- Lets a fitter set one value of a generator's regulator with a screwdriver, from outside a closed box.
- It hangs under a 1.6 mm circuit board. Datum: the board's underside, on the screwdriver's axis.
- Board holes: 0.8 mm, at (-2.54, 0), (2.54, 0) and (0, 2.54).
- It hangs in a dry round well of 11 mm bore. The well's floor is 6.4 mm below the board and has a 5 mm hole on the axis.
- The setting must hold at 5 g and 60 °C.
- Three in each regulator, 60,000 a year.

The screwdriver comes from below, so the adjuster has to face away from the board. I buy a 7 mm single-turn cermet trimmer with its rotor in the face opposite the pins. Wiper friction holds the setting, so there is nothing to lock.

The body is 7 x 6.6 mm, or 9.6 mm over the corners, and clears the 11 mm well by 0.7 mm all round. It is 4.6 mm tall and ends 1.8 mm above the well's floor, so the screwdriver reaches it just beyond the hole.

The rotor's seat is 3.3 mm across and 2 mm deep, centred on the hole's axis. The three 0.5 mm pins form a triangle, which keeps the body from rocking while it is soldered. They pass through the board and stand 1.6 mm proud on its far side.

The model, in FreeCAD:

```python
"""Trimmer, drawn upside down: Z = 0 is the board's underside, and +Z points down into the well."""

import FreeCAD as App
import Part
from FreeCAD import Vector

LEAD_L = 3.2
TRIMMER_SIZE, TRIMMER_PINS, TRIMMER_LEAD = (7, 6.6, 4.6), [(-2.54, 0), (0, 2.54), (2.54, 0)], 0.5
ROTOR_D = 3.2
ROTOR_H = 2

length, width, height = TRIMMER_SIZE
body = Part.makeBox(length, width, height, Vector(-length / 2, -width / 2, 0))
rotor_hole = Part.makeCylinder(ROTOR_D / 2 + 0.05, ROTOR_H, Vector(0, 0, height - ROTOR_H))
pins = [Part.makeCylinder(TRIMMER_LEAD / 2, LEAD_L, Vector(x, y, -LEAD_L)) for x, y in TRIMMER_PINS]
trimmer = body.cut(rotor_hole).multiFuse(pins).removeSplitter()

result = trimmer
Part.show(result)
```
